A ball launcher's column hooks over the front wall of its base. This lid closes the base's nose above the ball outlet and keeps the column from lifting out. Datum: bowl axis, table at z = 0, outlet along +x.

- Recess in the base: floor z = 91.8, top z = 94, 54.4 wide, from radius 86.8 to the open front at x = 115.4, with round bays of 9.4 at (102, ±28).
- The recess's floor is open from x = 91 to the front, at least 44 wide. A rib under the base's roof leads the balls as far as this opening, where its lower edge is at z = 88.3.
- M4 threads in the base at (102, ±28); the screws' necks are 6.5 across.
- The column's tongue lies under the lid from x = 109, 52.4 wide, top z = 91.8. Its hook hangs to z = 85.
- Balls pass below on a curve of radius 60 about (116, −60). They must be led down under the hook.
- Lifting the machine by its column: 31 N upward.
- Taken off by hand for each storage.
- 20,000 a year.

The lid has to lie flush, hold down a tongue and steer balls, so it is a flat ABS moulding with one rib.

The plate is 2.2 thick and fills the recess with 0.2 play at sides and rear. Two ears of 9 carry 4.5 holes, which give the M4 screws play. When the machine is lifted, the tongue pushes about 10 ahead of the screws, which raises their load to some 50 N. As a beam of 56 between them, 28 wide, the plate sees about 50 × 56 / 4 / 23 = 30 MPa. ABS carries that.

The rib runs from x = 91.5 to 108 and follows the balls' curve, so it stays over each ball's middle. Its lower edge falls from z = 88.2 to 84.5. That is 0.5 below the hook, and a ball that rides high cannot catch on it. The rib is 1.2 thick at its free edge and drafted toward the plate. Plate and rib leave the mould in a straight pull.

The part in build123d (millimetres):

```python
"""Outlet cover.

The finished part has z = 0 at the plate's underside, 91.8 above the table; the constants and roof_rib count heights from the table.
"""

from math import cos, radians, sin, tan
from build123d import *

WAY = 43  # clear width of the channel
DRAFT = 1.0
RIB_DRAFT = 0.5
DECK_Z = 96
BASE_WALL = 3
BASE_Z = 1
NOSE_Z = 94
FRONT_X = 117
THUMB_X = 102
THUMB_Y = 28
COVER_T, COVER_HALF, COVER_R, COVER_EAR_D = 2.2, 27, 87, 9
OUTLET_X, ROOF_RAMP = 91, [(70, DECK_Z - BASE_WALL), (108, 84.5)]  # a rib in base and cover leads the balls down under the column's hook
TRACK_R = 47.5
EXIT_ANGLE, EXIT_BEND = 28, 60  # the balls' way before its bend, against +x, and the bend's radius
SIDE = Plane.XZ  # sketches seen from the right; w runs out of them, to -y


def polar(r, angle, centre=(0, 0)):
    return centre[0] + r * cos(radians(angle)), centre[1] + r * sin(radians(angle))


def outline(corners, inset=0):
    """A face through corners (u, v) or (u, v, radius)."""
    with BuildSketch() as sketch:
        Polygon(*[c[:2] for c in corners], align=None)
        for u, v, radius in (c for c in corners if len(c) > 2):
            fillet(sketch.vertices().sort_by_distance((u, v, 0))[0], radius)
        if inset:
            offset(amount=-inset, kind=Kind.INTERSECTION)
    return sketch.face()


def rect(u0, u1, v0, v1, radius=0):
    return outline([(u, v, radius) if radius else (u, v) for u, v in ((u0, v0), (u1, v0), (u1, v1), (u0, v1))])


def prism(face, start, end, angle=0, on=Plane.XY, true_at=None):
    """A face extruded from start to end. It narrows on the way by the draft angle, and has its true size at start or at true_at."""
    way = on.z_dir * (1 if end > start else -1)
    with BuildPart() as part:
        extrude(on.offset(start) * face, abs(end - start), dir=way)
        if angle:
            sides = part.faces().filter_by(lambda f: abs(f.normal_at().dot(way)) < 0.5)
            draft(sides, Plane(on.offset(start if true_at is None else true_at).origin, z_dir=way), angle)
    return part.solid()


def rib(face, start, end, on=Plane.XY):
    """A drafted rib that has the face's size at its free end."""
    return prism(face, start, end, RIB_DRAFT, on, true_at=end)


def front_x(z):
    """Where the base's drafted front face stands at that height."""
    return FRONT_X - (z - BASE_Z) * tan(radians(DRAFT))


def cover_plan(play=0):
    with BuildSketch() as sketch:
        add(rect(COVER_R / 2, front_x(NOSE_Z) + 20 * play, -COVER_HALF - play, COVER_HALF + play))
        Circle(COVER_R - play, mode=Mode.SUBTRACT)
        with Locations((THUMB_X, THUMB_Y), (THUMB_X, -THUMB_Y)):
            Circle(COVER_EAR_D / 2 + play)
    return sketch.face()


def roof_rib(start, end, root):
    """It follows the middle of the balls' way, and falls toward the outlet."""
    (x0, z0), (x1, z1) = ROOF_RAMP
    plan = outline(exit_line(-0.6) + exit_line(0.6)[::-1]) & rect(start, end, -WAY, WAY)
    side = outline([(x0 - 5, z0), *ROOF_RAMP, (x1 + 5, z1), (x1 + 5, root), (x0 - 5, root)])
    return (rib(plan.face(), root, z1) & prism(side, -WAY, WAY, on=SIDE)).solid()


def exit_line(side, end=FRONT_X + 10):
    """Corners of a line that runs so far left of the balls' way to the outlet."""
    x, y = polar(TRACK_R - side, EXIT_ANGLE - 90)
    return [(x, y), (x + (side - y) / tan(radians(EXIT_ANGLE)), side, EXIT_BEND + side), (end, side)]


with BuildPart() as cover:
    extrude(cover_plan(), COVER_T, dir=(0, 0, 1))
    with Locations((THUMB_X, THUMB_Y), (THUMB_X, -THUMB_Y)):
        Hole(2.25)
    add(Pos(0, 0, COVER_T - NOSE_Z) * roof_rib(OUTLET_X + 0.5, ROOF_RAMP[1][0], NOSE_Z - 1))

result = cover.part
```
